- Two drive units stand on a soil tester's carriage with their 8 mm steel base plates. At each of four points an M10 hand screw pulls the plate onto a beam; this part goes between screw and plate. 400 a year.
- The screw's shoulder is 16 mm in diameter, and its shank is 44 mm long below it. The beam is tapped 20 deep, right under the plate.
- Tightened to 30 N m, the screw pulls with about 15 kN.
- The plate's narrowest ear is 23 mm wide. From the screw's axis it runs 27 mm to its free end; the other way, a housing's screw heads start at 28 mm.
- Painted plate must not be crushed. Mud and rain; taken off often.

Straight under the 16 mm shoulder, 15 kN would press on 114 mm² of painted plate: 131 MPa, and the paint would creep. A block of 54 x 16 mm offers 777 mm², which would be 19 MPa if it pressed evenly.

The ear sets the outline. 54 mm reaches from the screw to the ear's free end, and leaves 1 mm to the screw heads. 16 mm in width stays 3.5 mm inside the ear on each side.

Height follows from the screw: 44 less 8 for the plate and 20 for the block puts 16 mm of thread in the beam, 1.6 diameters, with 4 mm left below the tip. It doesn't make the block stiff enough to press at its ends: the load spreads at about 30° from the shoulder, so through 20 mm it reaches 39 mm of the length. That is 539 mm² and about 28 MPa, still only a fifth of what the bare shoulder would give.

I cut its outline by laser from 20 mm S235 and drill the one 10.5 mm hole, as a laser would burn the 2.75 mm walls beside it in steel this thick. Then I zinc plate it, since paint would wear off under the screw.

The model, in CadQuery:

```python
"""Clamp block."""

import cadquery as cq


def make_clamp_block():
    return (
        cq.Workplane("XY")
        .box(54, 16, 20, centered=(True, True, False))
        .edges("|Z")
        .fillet(2)
        .faces(">Z")
        .workplane()
        .hole(10.5)
    )


result = make_clamp_block()
```
